Base plate of an indoor tape-guided tugger; 40 a year. Origin: top face above the drive axle's middle. x runs rearward; mm.

- Drives below: M8 (±34, ±104), 6 mm pins (±14, ±104).
- Battery bay: M8 (-158, ±158), (0, ±158).
- Drawbar, 500 N pull: M10 (0, 0), M6 (±40, ±26); buffers M6 (-11.7, ±70.2).
- Caster brackets: M6, x -320 and -296, y ±61 and ±109.
- Bumper: M5 (-350, ±50); M4 (-442, 0), (-393, ±165), (-381, ±165). Pushed in, its 20 mm tube, centred at z -30, crosses y ±180 ahead of x -393.
- Sensor bracket: M4 (-326, ±25).
- Leads: 28 mm grommets (-264, ±48), (-285, 0); one lead enters under the left side near x -312.
- Tower feet on sides at y ±180: M6 (x -272, z -18), M5 (-205, -20).
- Hatch over 28 x 100 at (-109, 0), M4 at y ±60.
- 450 N rests between the axle and casters 352 ahead.

One sheet has to take fixings from above, below and both sides, so I fold a channel: 4 mm S235, laser cut, with two 32 mm skirts. The skirts give the tower's feet an upright face and stiffen the plate.

Ignoring them, 450 N in the middle of 352 mm gives 40 N m. At the hatch 246 mm of width is left, so the stress is 40,000 / (246 x 16/6) = 61 MPa, against 235.

Each skirt's front is cut up to z -18, which clears the bumper tube by 2 mm. An arch lets the sensor lead in. Both are cut on both sides.

The pin holes are reamed in a jig after cutting, because they place the drives. M4 holes are tapped in the sheet, except the hatch's, which take pressed standoffs; the heavier joints use clearance holes and nuts, or threads in the neighbour. The tail narrows, carries two 54 mm holes, and there are some spare threads. Powder coat covers it, with the seats masked.

CAD program (CadQuery, mm):

```python
"""Deck."""

import math
import cadquery as cq

SIDES = (-1, 1)  # left, right
CLEAR = {3: 3.4, 4: 4.5, 5: 5.5, 6: 6.6, 8: 9, 10: 10.5}  # clearance holes by thread
STANDOFF_HOLE = {3: 4.2, 4: 7.1, 5: 7.1}
GROMMET_HOLE = 28
HALF_W = 180
DECK_T = 4
DECK_SKIRT = 32
DECK_NOSE, DECK_FRONT, SKIRT_FRONT, SKIRT_REAR, DECK_TAIL = -478, -440, -410, 100, 150
NOSE_HALF, FRONT_HALF, TAIL_HALF = 40, 160, 70
ARCH_X = (-336, -288)
ARCH_TOP = -22
SKIRT_NOTCH = (14, 28, 14)  # length at its top and at its foot, height: room for the hoop's bends when it is pushed in
TAIL_HOLES, TAIL_HOLE_D = [(108, s * 70) for s in SIDES], 54
OPTION_HOLES = [(73, s * 121) for s in SIDES]
BLANKED_HOLES, CORNER_HOLES = [(i * 36, j * 58) for i in SIDES for j in SIDES], [(-433, s * 152) for s in SIDES]  # spare threads, closed by black screws
HATCH_X = -109
HATCH_OPENING = (28, 100)
HATCH_SCREWS = [(HATCH_X, s * 60) for s in SIDES]
SENSOR_X = -285  # the floor sensors hang here, and their leads rise straight through the deck
DECK_GROMMETS = [(-264, -48), (-264, 48), (SENSOR_X, 0)]
MOUNT_S = (86, 122)
MOUNT_MID = sum(MOUNT_S) / 2
MOUNT_BOLT_X = 34
MOUNT_DOWEL_X = 14
CASTER_AT = (-388, 85)
STOOL_SCREWS = [(x, s * 24) for x in (-320, -296) for s in SIDES]
SENSOR_SCREWS = [(-326, s * 25) for s in SIDES]
HANGER_X = -442
HOOP_GUIDE_SCREWS = [(-393, 165), (-381, 165)]
BUMPER_SCREWS = [(-350, s * 50) for s in SIDES]
FOOT_SCREW = (-272, -18)
FOOT_PIN_SCREW = (-205, -20)
POSTS = [(x, s * 158) for x in (-158, 0) for s in SIDES]
BAR_W = 50
BAR_SWING = 70
PIVOT_SCREWS = [(i * 40, j * 26) for i in SIDES for j in SIDES]
BUFFER_D = 20
BUFFER_REACH = 62


def stop_place(reach, radius, swing):
    """Where a round stop stands that the drawbar's side meets, at that reach from its pin, after that swing."""
    off, turn = BAR_W / 2 + radius, math.radians(swing)
    return round(reach * math.cos(turn) - off * math.sin(turn), 1), round(reach * math.sin(turn) + off * math.cos(turn), 1)


def both(points):
    """The points and their mirror images across the middle."""
    return [(x, s * y) for s in SIDES for x, y in points]


def shifted(points, u, v):
    return [(p[0] + u, p[1] + v) for p in points]


BUFFERS = both([stop_place(BUFFER_REACH, BUFFER_D / 2, BAR_SWING)])
DECK_THREADS = SENSOR_SCREWS + OPTION_HOLES + both(HOOP_GUIDE_SCREWS) + [(HANGER_X, 0)]
MOUNT_BOLTS = both([(s * MOUNT_BOLT_X, MOUNT_MID) for s in SIDES])
MOUNT_DOWELS = both([(s * MOUNT_DOWEL_X, MOUNT_MID) for s in SIDES])

t, flat, (roof, foot, notch) = DECK_T, HALF_W - 2 * DECK_T, SKIRT_NOTCH

# plate
half = [(DECK_NOSE, NOSE_HALF), (DECK_FRONT, NOSE_HALF), (DECK_FRONT, FRONT_HALF), (SKIRT_FRONT, flat), (SKIRT_REAR, flat), (DECK_TAIL, TAIL_HALF)]
deck = cq.Workplane("XY").polyline(half + [(x, -y) for x, y in reversed(half)]).close().extrude(-t)
for x, y, r in [(DECK_NOSE, NOSE_HALF, 8), (DECK_FRONT, NOSE_HALF, 4), (DECK_FRONT, FRONT_HALF, 6), (DECK_TAIL, TAIL_HALF, 20)]:
    deck = (
        deck.edges("|Z")
        .filter(lambda e: abs(e.Center().x - x) < 0.1 and abs(abs(e.Center().y) - y) < 0.1)
        .fillet(r)
    )

# skirt, with its bend
arch_mid = sum(ARCH_X) / 2
skirt = (
    cq.Workplane("XZ", origin=(0, HALF_W, 0))
    .polyline([
        (SKIRT_FRONT, -2 * t),
        (SKIRT_FRONT, notch - DECK_SKIRT),
        (SKIRT_FRONT + roof, notch - DECK_SKIRT),
        (SKIRT_FRONT + foot, -DECK_SKIRT),
        (ARCH_X[0], -DECK_SKIRT),
        (arch_mid, ARCH_TOP + 2),
        (ARCH_X[1], -DECK_SKIRT),
        (SKIRT_REAR, -DECK_SKIRT),
        (SKIRT_REAR, -2 * t),
    ])
    .close()
    .extrude(t)
    .edges("|Y")
    .filter(lambda e: e.Center().z < -2 * t - 1 and not ARCH_X[0] - 1 < e.Center().x < ARCH_X[1] + 1)
    .fillet(3)
    .edges("|Y")
    .edges(cq.selectors.NearestToPointSelector((arch_mid, HALF_W - t / 2, ARCH_TOP + 2)))
    .fillet(30)
)
c = math.sqrt(0.5)
bend = (
    cq.Workplane("YZ", origin=(SKIRT_FRONT, 0, 0))
    .moveTo(flat, 0)
    .threePointArc((flat + 2 * t * c, -2 * t + 2 * t * c), (HALF_W, -2 * t))
    .lineTo(HALF_W - t, -2 * t)
    .threePointArc((flat + t * c, -2 * t + t * c), (flat, -t))
    .close()
    .extrude(SKIRT_REAR - SKIRT_FRONT)
)
skirt = skirt.union(bend)
deck = deck.union(skirt).union(skirt.mirror("XZ"))

# openings
hatch = cq.Workplane("XY", origin=(HATCH_X, 0, 0)).rect(*HATCH_OPENING).extrude(-t).edges("|Z").fillet(6)
deck = (
    deck.cut(hatch)
    .pushPoints(TAIL_HOLES).hole(TAIL_HOLE_D)
    .pushPoints(DECK_GROMMETS).hole(GROMMET_HOLE)
    .pushPoints([(0, 0)]).hole(CLEAR[10])
    .pushPoints(MOUNT_BOLTS + POSTS).hole(CLEAR[8])
    .pushPoints(HATCH_SCREWS).hole(STANDOFF_HOLE[4])
    .pushPoints(both(shifted(STOOL_SCREWS, 0, CASTER_AT[1])) + PIVOT_SCREWS + BUFFERS).hole(CLEAR[6])
    .pushPoints(MOUNT_DOWELS + BLANKED_HOLES + CORNER_HOLES).hole(6)
    .pushPoints(BUMPER_SCREWS).hole(CLEAR[5])
    .pushPoints(DECK_THREADS).hole(4)
)

# holes across both skirts
deck = (
    deck.copyWorkplane(cq.Workplane("XZ", origin=(0, -HALF_W, 0)))
    .pushPoints([FOOT_SCREW]).hole(CLEAR[6])
    .pushPoints([FOOT_PIN_SCREW]).hole(CLEAR[5])
)

result = deck
```
